A knob on top of a valve must drive a slider 15 mm up and down, and this part links them, turning with the knob. It runs in a fixed brass nut, Tr 11 × 3, 12 mm long with an 8 mm bore; the nut's lower end is zero. Below, the slider has a T-slot open to one side: 10 mm wide and 3.2 mm high, with a 6 mm throat through 3.5 mm of metal above. The slot's floor is 21.7 mm below zero when shut. The knob's underside is then 17.8 mm above zero; its brass core has a Ø7.5 bore at least 19 mm deep and two M5 set screws, 90° apart, 7 mm up. A forced hand gives 4 N·m, which becomes 3.1 kN of thrust. Everything is greased, in room air, up to 150 °C. The part goes in from below, and 3,000 are needed yearly.

Thrust is worst where the part passes the slider's 6 mm throat. The neck there is Ø5.5, or 23.8 mm², so 3.1 kN gives 130 MPa. Aged 17-4PH bar carries that easily and needs no heat treatment after turning.

Below the neck, a flat head of Ø9.5 × 3 mm turns in the T-slot with 0.2 mm end play. It pushes on its full face and lifts on its back. The neck is 4.5 mm long, one and a half pitches, for the thread to run out.

The top must pass up through the nut's 8 mm bore, so the shank is Ø7.45. Two flats, 3 mm from the axis, take the set screws, so torque does not rest on friction alone. Counting only the Ø6 core inside the flats, 4 N·m gives 94 MPa of torsion. A screwdriver slot in the end turns the stem into the nut before the knob is fitted.

It is turned and threaded against a centre, then the flats and slot are milled. Held by its head alone, the stem would bend away from the tool by about 0.1 mm per 100 N at the thread's upper end, mostly in the Ø5.5 neck. So the shank's end has a 60° centre hole, made with a 1.6 mm centre drill. Its mouth is only Ø3.35, so that the slot still grips the screwdriver outside it, over at least 1.5 mm on each side.

The part in build123d (millimetres):

```python
"""Stem; z = 0 is the underside of its head, 21.7 mm below the nut's lower end when shut.

NUT_Z, STEM_Z and KNOB_Z are heights in the valve, with the slider 3 mm up.
"""

from math import radians, tan
from build123d import *

EDGE = 0.3
LEAD_IN = 0.5  # chamfer where one piece enters another
SEAT_Z = 38
FLANGE_Z = 75
FLANGE_T, PLATE_T, BONNET_T = 5, 5, 10
PLATE_Z = FLANGE_Z + FLANGE_T
BONNET_Z = PLATE_Z + PLATE_T
THREAD_D, PITCH, FLANK, TURNS = 11, 3, 15, 11
CREST_GAP, BACKLASH = 0.25, 0.15
PITCH_D, NUT_BORE = THREAD_D - PITCH / 2, THREAD_D - PITCH
STEM_ROOT_D, NUT_ROOT_D = NUT_BORE - 2 * CREST_GAP, THREAD_D + 2 * CREST_GAP
STROKE, LIFT = 15, 3
POPPET_Z = SEAT_Z + LIFT
POPPET_T = 4.5
LIP_T, RELIEF = 0.4, 1
LIP = LIP_T + RELIEF
POPPET_BACK = POPPET_T + LIP
BELLOWS_Z = POPPET_Z + POPPET_BACK
NUT_PROUD = 3
NUT_L = 12
NUT_Z = BONNET_Z + BONNET_T + NUT_PROUD - NUT_L  # the nut's lower end, where the slider stops when open
SLIDER_L = NUT_Z - (STROKE - LIFT) - BELLOWS_Z
HOOK_T = 3.5
HEAD_D, HEAD_T, RUNOUT_D, RUNOUT_L = 9.5, 3, 5.5, 1.5 * PITCH
THREAD_Z = HEAD_T + RUNOUT_L
STEM_Z = BELLOWS_Z + SLIDER_L - HOOK_T - HEAD_T
HEIGHT = 143
KNOB_H = 36
KNOB_Z = HEIGHT - KNOB_H
FLUTES = 8
FLUTE_ANGLE = 180 / FLUTES
SET_Z = 7
SET_ANGLES = (FLUTE_ANGLE, FLUTE_ANGLE + 90)
LAND_D, LAND_L = 10, 3  # the thread's crests are turned down under the knob
SHANK_D, SHANK_L, FLAT_W, FLAT_X = 7.45, 13, 6, 3
DRIVER_W, DRIVER_DEPTH = 1.5, 2
CENTRE_D, CENTRE_DRILL_D, CENTRE_DEPTH, CENTRE_ANGLE = 3.35, 1.6, 3.5, 60
SHOULDER = KNOB_Z - STEM_Z


def rings(part, *places):
    """The circular edges round the axis at each (diameter, height)."""
    return [e for e in part.edges().filter_by(GeomType.CIRCLE) for d, z in places
            if abs(2 * e.radius - d) < 0.01 and (e.arc_center - Vector(0, 0, z)).length < 0.01]


def disc(d, z0, z1):
    """A cylinder on the axis, between two heights."""
    with BuildPart() as boss:
        with BuildSketch(Plane.XY.offset(z0)):
            Circle(d / 2)
        extrude(amount=z1 - z0)
    return boss.part


def set_planes(r, z):
    """A plane across each set screw of the knob, r from the axis and facing outward."""
    return [Plane(Rot(Z=angle) * Pos(r, 0, z) * Plane.YZ.location) for angle in SET_ANGLES]


def groove_width(root_d, backlash):
    """Width of a trapezoidal thread's groove at its root."""
    return PITCH / 2 + backlash - abs(root_d - PITCH_D) * tan(radians(FLANK))


def thread_grooves(root_d, open_d, backlash, length):
    """The turns of a right-hand trapezoidal groove, from below z = 0 to past length."""
    root = groove_width(root_d, backlash) / 2
    mouth = root + abs(open_d - root_d) / 2 * tan(radians(FLANK))
    with BuildPart() as turn:
        with BuildLine():
            Helix(PITCH, PITCH, PITCH_D / 2)
        with BuildSketch(Plane.XZ):
            Polygon((root_d / 2, -root), (open_d / 2, -mouth), (open_d / 2, mouth), (root_d / 2, root), align=None)
        sweep(is_frenet=True)
    return [Pos(Z=k * PITCH) * turn.part for k in range(-1, int(length / PITCH + 1.5))]


top = SHOULDER + SHANK_L
with BuildPart() as stem:
    with BuildSketch(Plane.XZ):
        Polygon((0, THREAD_Z), (RUNOUT_D / 2, THREAD_Z), (THREAD_D / 2, THREAD_Z + (THREAD_D - RUNOUT_D) / 2),
                (THREAD_D / 2, SHOULDER - LAND_L - LEAD_IN), (LAND_D / 2, SHOULDER - LAND_L),
                (LAND_D / 2, SHOULDER), (0, SHOULDER), align=None)
    revolve(axis=Axis.Z)
    for groove in thread_grooves(STEM_ROOT_D, NUT_ROOT_D, BACKLASH, TURNS * PITCH):
        add(Pos(Z=SHOULDER - TURNS * PITCH) * groove, mode=Mode.SUBTRACT)
    add(disc(SHANK_D, SHOULDER, top))
    add(disc(RUNOUT_D, HEAD_T, THREAD_Z))
    add(disc(HEAD_D, 0, HEAD_T))  # turns in the slider
    chamfer(rings(stem, (HEAD_D, 0), (HEAD_D, HEAD_T)), EDGE / 2)
    chamfer(rings(stem, (SHANK_D, top)), LEAD_IN)
    with Locations((0, 0, top)):  # the lathe's centre holds this end while the thread is cut
        CounterSinkHole(CENTRE_DRILL_D / 2, CENTRE_D / 2, CENTRE_DEPTH, CENTRE_ANGLE)
    with BuildSketch(*set_planes(FLAT_X, SHOULDER + SET_Z)):  # flats for the set screws
        Rectangle(SHANK_D, FLAT_W)
    extrude(amount=SHANK_D, mode=Mode.SUBTRACT)
    with BuildSketch(Plane.XY.offset(top)):  # a screwdriver starts it in the nut
        Rectangle(THREAD_D, DRIVER_W)
    extrude(amount=-DRIVER_DEPTH, mode=Mode.SUBTRACT)

result = stem.part
```
